The staff controls of a delivery robot go in a panel on its nose. Datum: the centre of the nose skin's window, on the face of an aluminium tab behind it. The skin's outside is 55 mm ahead, and the window is 163 mm wide and 175 mm high with 17.6 mm corners. The tab reaches down to 23 mm above centre and takes M4 screws. A cargo bay's wall is 37 mm behind its face.

The panel holds an emergency stop (head 30 mm across and 27 mm proud, 34 mm deep behind), a power button, a key switch and a data port, all on M16 barrels. It also holds a 40 mm loudspeaker on four screws 33 mm apart. No head may stand out of the nose. A camera, with lenses spanning 82 × 18 mm, looks out 33 mm ahead of the tab and 52 mm up, dipping 40 degrees. Its body behind them is 90 × 22 × 20 mm, on a bracket of its own on the tab. The stop may be struck with 100 N. It comes off from the front. 1,000 a year.

The controls need a recess. Its floor lies 23 mm ahead of the tab and its rim 30 mm further out, so the 27 mm stop head stays 3 mm inside. The walls flare by 8 degrees, which frees the mould and gives fingers room. The rim leaves about 0.8 mm in the skin's window. Injection moulding in ABS forms recess, wells and hood in one piece.

Stop, button and key share a row just below centre, under the tab, so their deep bodies pass it. The port and a grille of 19 holes lie below. A short tube behind the grille leads the sound forward. Above, a slanted hood follows the camera's 40 degrees, with an 86 × 19 mm window.

Four screw wells reach the tab from the front, at 35 and 65 mm up. The stop is 37 mm below the lower pair. A 100 N blow bends the deep side walls there with 3.7 N m, about 3 MPa. The flat floor alone would be the weak spot: it must first carry the blow across 148 mm to those walls. Taken as a strip hinged at both, 106 mm wide beside the stop's hole and 2.5 mm thick, it would bend with 100 × 148 / 4 = 3,700 N mm, about 34 MPa. ABS yields near 40, so the margin would be 1.2 where a struck stop wants 2, and the strip would sink by some 20 mm. So two ribs cross the floor's back from side to side, 15 mm deep and 1.6 mm thick at the root, 16 mm above and below the row's centre. They raise the strip's second moment of area from 138 to about 3,260 mm⁴. Their tips, 15.2 mm from its neutral axis, see 3,700 × 15.2 / 3,260 = 17 MPa. The margin is 2.3, and the floor sinks by about 1 mm. The 30 mm between the ribs leaves room for a socket on the barrels' nuts.

CAD program (FreeCAD, mm):

```python
"""Service panel. A recess behind the nose skin, with its floor on z = 0, 23 ahead of the tab's face; z points out of the nose, and y up."""

import math
import FreeCAD as App
import Part
from FreeCAD import Vector

SIDES = (-1, 1)


def pairs(*points):
    """Each point on the left and on the right."""
    return [(x, side * y) for side in SIDES for x, y in points]


def four(x, y, centre=(0, 0)):
    return [(centre[0] + a, centre[1] + b) for a, b in pairs((-x, y), (x, y))]


def polar(radius, angle, centre=(0, 0)):
    return (centre[0] + radius * math.cos(math.radians(angle)), centre[1] + radius * math.sin(math.radians(angle)))


WALL = 2.5
RIB = 1.6
DRAFT = 1
GAP = 0.3
CLEAR = {3: 3.4, 4: 4.5, 5: 5.5, 6: 6.6}  # ISO 273 medium
WELL_D = 11
SERVICE = (148, 160)
SERVICE_X = -198
SERVICE_DEEP = 30
SERVICE_FLARE = 8
SERVICE_TAB_X = -175
SERVICE_SCREWS = four(62, 15, (0, 50))
NOSE_CAMERA, NOSE_DIP, HOOD, HOOD_WINDOW = (0, 52, 10), 40, (97, 25), (86, 19)  # it sees the floor from 0.45 to 3 m ahead
STOP_AT = (0, -2)
STOP_RIB_Y, STOP_RIB_H = (STOP_AT[1] - 16, STOP_AT[1] + 16), 15  # they carry a blow on the stop to the side walls
ON_AT = (-44, -2)
RELEASE_AT = (44, -2)
DEBUG_AT = (38, -48)
PANEL_HOLE = 16.2
SPEAKER, SPEAKER_AT, SPEAKER_BOSS = 40, (-24, -48), 9
SPEAKER_SCREWS = four(16.5, 16.5, SPEAKER_AT)


def pegs(points, z, d, height, draft=0):
    """Round bosses that are d across at z and widen upward."""
    if draft:
        top = d / 2 + height * math.tan(math.radians(draft))
        return [Part.makeCone(d / 2, top, height, Vector(x, y, z)) for x, y in points]
    return [Part.makeCylinder(d / 2, height, Vector(x, y, z)) for x, y in points]


def screw_bosses(shape, tips, z, height, d, pilot):
    shape = shape.fuse(pegs(tips, z, d, height + GAP, DRAFT)).removeSplitter()
    return shape.cut(pegs(tips, z, pilot, height, -DRAFT / 2))


def wells(shape, feet, z, depth):
    """Hollow feet, each with a screw's seat at its bottom."""
    shape = shape.fuse(pegs(feet, z, WELL_D + 4, depth - WALL + GAP, 2)).removeSplitter()
    shape = shape.cut(pegs(feet, z + WALL, WELL_D, depth, 2))
    return shape.cut(pegs(feet, z, CLEAR[5], WALL))


def rounded(length, width, corner, grow, z):
    r = corner + grow
    x, y = length / 2 + grow - r, width / 2 + grow - r
    arcs = [
        Part.makeCircle(r, Vector(a, b, z), Vector(0, 0, 1), 90 * k, 90 * k + 90)
        for k, (a, b) in enumerate([(x, y), (-x, y), (-x, -y), (x, -y)])
    ]
    edges = []
    for k, arc in enumerate(arcs):
        following = arcs[(k + 1) % 4]
        edges += [arc, Part.LineSegment(arc.Vertexes[-1].Point, following.Vertexes[0].Point).toShape()]
    return Part.Wire(edges)


def pan(size, corner, z0, z1, draft, grow=0):
    """A rounded block of that size at z0, which widens toward z1."""
    end = grow + abs(z1 - z0) * math.tan(math.radians(draft))
    return Part.makeLoft([rounded(*size, corner, grow, z0), rounded(*size, corner, end, z1)], True, True)


def rib(y, height):
    """A drafted rib under the floor, from side to side."""
    lean = 2 * height * math.tan(math.radians(DRAFT))
    wires = []
    for z, less in ((-WALL + GAP, 0), (-WALL - height, lean)):
        a, b = (SERVICE[0] - less) / 2, (RIB - less) / 2
        corners = [Vector(-a, y - b, z), Vector(a, y - b, z), Vector(a, y + b, z), Vector(-a, y + b, z)]
        wires.append(Part.makePolygon(corners + corners[:1]))
    return Part.makeLoft(wires, True, True)


HOOD_FACE = App.Placement(Vector(*NOSE_CAMERA), App.Rotation(Vector(1, 0, 0), NOSE_DIP))


def hood(inset):
    """The slanted cover of the nose camera."""
    cover = pan((HOOD[0], SERVICE[1]), 5, HOOD[1] - inset, -WALL - inset, DRAFT, -inset)
    cover = cover.translated(Vector(0, SERVICE[1] / 2, 0))
    above = Part.makeBox(200, 300, 100, Vector(-100, -150, -inset))
    cover = cover.cut(above.transformed(HOOD_FACE.toMatrix()))
    if not inset:
        cover = cover.common(pan(SERVICE, 10, -WALL, SERVICE_DEEP, SERVICE_FLARE, 1))
    return cover


grille = [polar(r, k * 360 / n, SPEAKER_AT) for r, n in ((0, 1), (6, 6), (12, 12)) for k in range(n)]

panel = pan(SERVICE, 10, -WALL, SERVICE_DEEP, SERVICE_FLARE, WALL - GAP)
panel = panel.makeFillet(2, [e for e in panel.Edges if e.BoundBox.ZMax < 0])
panel = panel.cut(pan(SERVICE, 10, 0, SERVICE_DEEP, SERVICE_FLARE))
panel = panel.cut(pegs([STOP_AT, DEBUG_AT, ON_AT, RELEASE_AT], -WALL, PANEL_HOLE, WALL))
panel = panel.cut(pegs(grille, -WALL, 3, WALL))
panel = panel.fuse(hood(0)).removeSplitter()
panel = panel.cut(hood(WALL))
window = pan(HOOD_WINDOW, 2, -WALL, HOOD[1], DRAFT)
panel = panel.cut(window.translated(Vector(NOSE_CAMERA[0], NOSE_CAMERA[1], 0)))
panel = panel.fuse([rib(y, STOP_RIB_H) for y in STOP_RIB_Y]).removeSplitter()
panel = wells(panel, SERVICE_SCREWS, SERVICE_X - SERVICE_TAB_X, SERVICE_TAB_X - SERVICE_X)
# the loudspeaker's thread-forming screws are 2.9, and take 2.3 and 6
panel = screw_bosses(panel, SPEAKER_SCREWS, -WALL - SPEAKER_BOSS, SPEAKER_BOSS, 6, 2.3)
duct = pegs([SPEAKER_AT], -WALL - SPEAKER_BOSS, SPEAKER - 3.4, SPEAKER_BOSS, DRAFT / 2)[0]  # leads the sound to the grille
duct = duct.cut(pegs([SPEAKER_AT], -WALL - SPEAKER_BOSS, SPEAKER - 6, SPEAKER_BOSS, -DRAFT / 2)[0])
panel = panel.fuse(duct).removeSplitter()

result = panel
Part.show(result)
```
